Hold a battery down in the control box of a portable reel. The reel gets carried, tipped and dropped into vans, so reckon with 20 times the battery's weight in any direction, about 126 N.

Heights count from the box's inner floor. The pack is 145 x 68 mm, 38 high, 640 g, in soft shrink film, and stands on the floor. At each end, on its long centre line, is a post 9 mm across and 40 mm high with an M3 thread. The posts are 155 mm apart and keep the pack from moving lengthwise. Nothing holds it sideways yet. A 3 mm foam pad will lie on top of the pack and should be squeezed to 2 mm. One long wall of the box is 37.5 mm from the centre line. Two leads leave the pack's other long side: a 4 mm one, 13 mm up and 56 mm from the middle, and the 3 mm charge lead, 29 mm up and 12 mm from the middle.

The fitter must get the pack out with one hand tool. 60 boxes a year.

The posts end 2 mm above the pack, so a flat bar across them squeezes the foam as asked. What is missing is a hold to the sides, and two bent lips give that.

It is a channel of 2 mm 5052 sheet, laser-cut and bent, 167 mm long. Inside it is 69.2 mm wide, 0.6 mm a side over the pack. The lips reach 12 mm below the web and so grip the pack's top 10 mm. Outside it is 73.2 mm wide and clears the wall by 0.9 mm. The inner bend radius is 2 mm, one thickness.

The lips also stiffen it. Under 126 N, spread over 155 mm, the bending moment is 2.4 N m and the stress about 28 MPa in the middle, where the lips are notched, against a yield of some 160 MPa. Two 3.4 mm holes take the M3 screws, and with these out the bar lifts off.

The lips end 28 mm above the floor, and the charge lead takes up 27.5 to 30.5 mm, so a plain lip would crush it. Each lip therefore has a notch in its lower edge, 32 mm long about the middle and 5 mm deep. That clears the lead by 2.5 mm, whichever way round the bar goes on.

The 0.6 mm a side allows for the bending. With 0.3 mm off its width and each lip a degree inward, the channel loses 0.7 mm at the lips' edges. It is then still 0.5 mm wider than the pack; with 0.2 mm a side it would be 0.3 mm narrower, and the cut edges would score the film. The edges of lips and notches are rounded to 0.5 mm, for the film's sake and the lead's.

CAD program (CadQuery, mm):

```python
"""Battery bar. A channel that lies over the battery, with a lip down each side.

It is drawn upside down: z = 0 is the web's outer face, 42 mm above the box's inner floor, and z runs down toward that floor.
"""

import cadquery as cq

CLEAR = {2.5: 2.9, 3: 3.4, 4: 4.5, 6: 6.6}
SHEET_T = 2
BEND_R = 2
REEL_BATTERY = (145, 68, 38)
BAR_LIP = 14
BAR_POST_U = 77.5
BAR_PLAY = 0.6  # on each side of the battery, for the bending's tolerances
LEAD_NOTCH = (32, 5, 2)  # length, depth, corner radius
LIP_EDGE_R = 0.5

BAR_HALF = (BAR_POST_U + 6, REEL_BATTERY[1] / 2 + SHEET_T + BAR_PLAY)

half = BAR_HALF[1]
inside = (
    cq.Workplane("XY", origin=(0, 0, SHEET_T))
    .box(2 * BAR_HALF[0], 2 * (half - SHEET_T), BAR_LIP - SHEET_T, centered=(True, True, False))
    .edges("|X and <Z")
    .fillet(BEND_R)
)
bar = (
    cq.Workplane("XY")
    .box(2 * BAR_HALF[0], 2 * half, BAR_LIP, centered=(True, True, False))
    .edges("|X and <Z")
    .fillet(BEND_R + SHEET_T)
    .cut(inside)
    .faces("<Z")
    .workplane(origin=(0, 0, 0))
    .pushPoints([(BAR_POST_U, 0), (-BAR_POST_U, 0)])
    .hole(CLEAR[3])
)

# a notch in each lip, so that the charge lead is clear whichever way round the bar goes on
notch = cq.Workplane("XY", origin=(0, 0, BAR_LIP)).box(LEAD_NOTCH[0], 2 * half + 2, 2 * LEAD_NOTCH[1])
bar = bar.cut(notch)


def free(edge):
    """Along the lips' lower edges and round the notches."""
    center = edge.Center()
    return center.z > BEND_R + SHEET_T + 0.1 and abs(center.x) < BAR_HALF[0] - 0.1


bar = bar.edges("|Y").filter(free).fillet(LEAD_NOTCH[2])
bar = bar.edges("not |Y").filter(free).fillet(LIP_EDGE_R)  # they must not score the battery's film or the lead

result = bar
```
